A toy quadcopter's flight board carries a motion sensor that gear noise would upset. This part sits at each of the board's four fixing points and keeps hard parts from touching it.

- Datum: the shoulder of a plastic post, 5 mm across.
- A 3.4 mm spigot rises 3 mm from the shoulder.
- A screw's 5 mm flange seats on the spigot's end, at 3 mm.
- The board is 1 mm thick, has a 4.4 mm hole, and lies from 1 to 2 mm above the shoulder. Bare, it weighs 2.5 g.
- Gear noise starts at 3.9 kHz, in a hover.
- The part must stay on the board while it is being fitted.
- 400,000 a year.

Soft material must lie under the board, over it and inside its hole, so the part is a spool, compression-moulded in silicone round a loose pin. Silicone stretches enough for a flange to be buttoned through the hole.

The waist is 4.4 mm across and 1 mm long, to fill the hole; the bore is 3.4 mm, for the spigot. Flanges of 5.4 mm hold it in the board. Each is 1.2 mm thick in a 1 mm gap, so the tight screw squeezes it by 0.2 mm and the board can't rattle.

Between the hole's edge and the chamfered rim, about 2.9 mm² of rubber works. At 2.5 MPa that is 7.2 N/mm a flange, or 58 N/mm for all eight. With 2.5 g the board bounces at about 770 Hz, well under the 3.9 kHz it must shut out. The outer rims are chamfered 0.3 mm to help them through.

CAD program (CadQuery, mm):

```python
"""Board washer. A soft spool: its waist lines a hole in the board, with a flange on each face. Its origin is on the board's underside."""

import cadquery as cq

LEAD_IN = 0.3
SPIGOT_D = 3.4  # stands through the board's washer, and the screw seats on it
BOARD_T = 1
WASHER_D, WASHER_WAIST, WASHER_T = 5.4, 4.4, 1.2

washer = (
    cq.Workplane("XY")
    .circle(WASHER_WAIST / 2)
    .extrude(BOARD_T)
    .faces(">Z")
    .workplane()
    .circle(WASHER_D / 2)
    .extrude(WASHER_T)
    .faces("<Z")
    .workplane()
    .circle(WASHER_D / 2)
    .extrude(WASHER_T)
    .faces("<Z or >Z")
    .edges()
    .chamfer(LEAD_IN)
    .faces(">Z")
    .workplane()
    .hole(SPIGOT_D)
)

result = washer
```
